Rubber buffers limit the swing of a robot's suspension arms. Each hangs under the deck on a post, and one post design should serve all four places.

Measure from the deck's underside. The arm's pivot is 95 mm below it. The buffers stand 125 mm ahead of the pivot and 85 mm behind it. With the arm level, the face that meets the front buffer is 12.8 mm above the pivot, and the rear one 15 mm. The arm must stop at 3.2 degrees both ways.

The buffer is 20 mm across and 15 high, narrowing to 17 at its free face, and has an M6 stud 15 mm long. The deck is 6 mm thick with 6.6 mm holes. At the front, a coil spring with a 23 mm bore surrounds post and buffer. A stop can take 1,800 N. 600 a year.

Length is the whole question here. The buffer's outer edge touches first, 133.5 mm from the pivot in front and 93.5 behind. At 3.2 degrees the arm rises there by 7.5 and 5.2 mm. Free faces 20.2 mm above the pivot leave gaps of 7.4 and 5.2, so one length serves both ends: 95 - 20.2 - 15 = 59.8 mm.

The diameter is 20, the same as the buffer. That backs the rubber up to the 0.5 mm chamfer at its rim and leaves 1.5 mm all round inside the spring, enough to keep it centred. The 1,800 N is only about 6 MPa.

I turn it from 6061 bright bar: face, chamfer and tap M6 at each end. Both threads are 20 mm deep, so the part has no wrong way up. Some 12 mm of solid metal remains between the drill points.

CAD program (CadQuery, mm):

```python
"""Buffer post, upright as fitted: z = 0 is its lower end, on the buffer, and its top meets the deck's underside.
DECK_Z and BUFFER_Z are the heights of these two ends above the floor."""

import math
import cadquery as cq

POST_D = 20
DECK_Z = 235
BUFFER_Z = 175.2


def tap_depths(size, depth):
    """Length of full thread, tap drill, and depth of that drill for a blind thread."""
    pitch = {3: 0.5, 4: 0.7, 5: 0.8, 6: 1, 8: 1.25}[size]
    return depth, round(size - pitch + 0.01, 1), depth + math.ceil(2.5 * pitch)


def tapped(size, depth):
    """Cutter for a blind thread, up from z = 0, with the point of a 140 degree drill."""
    depth, drill, drilled = tap_depths(size, depth)
    point = drill / 2 / math.tan(math.radians(70))
    return (
        cq.Workplane("XZ")
        .polyline([
            (0, 0),
            (size / 2, 0),
            (size / 2, depth),
            (drill / 2, depth),
            (drill / 2, drilled),
            (0, drilled + point),
        ])
        .close()
        .revolve(360, (0, 0, 0), (0, 1, 0))
    )


STOP_POST_L = DECK_Z - BUFFER_Z
END_TAP = 20

end_hole = tapped(6, END_TAP)

post = (
    cq.Workplane("XY")
    .circle(POST_D / 2)
    .extrude(STOP_POST_L)
    .faces("<Z or >Z")
    .edges()
    .chamfer(0.5)
    .cut(end_hole)
    .cut(end_hole.mirror("XY", (0, 0, STOP_POST_L / 2)))
)

result = post
```
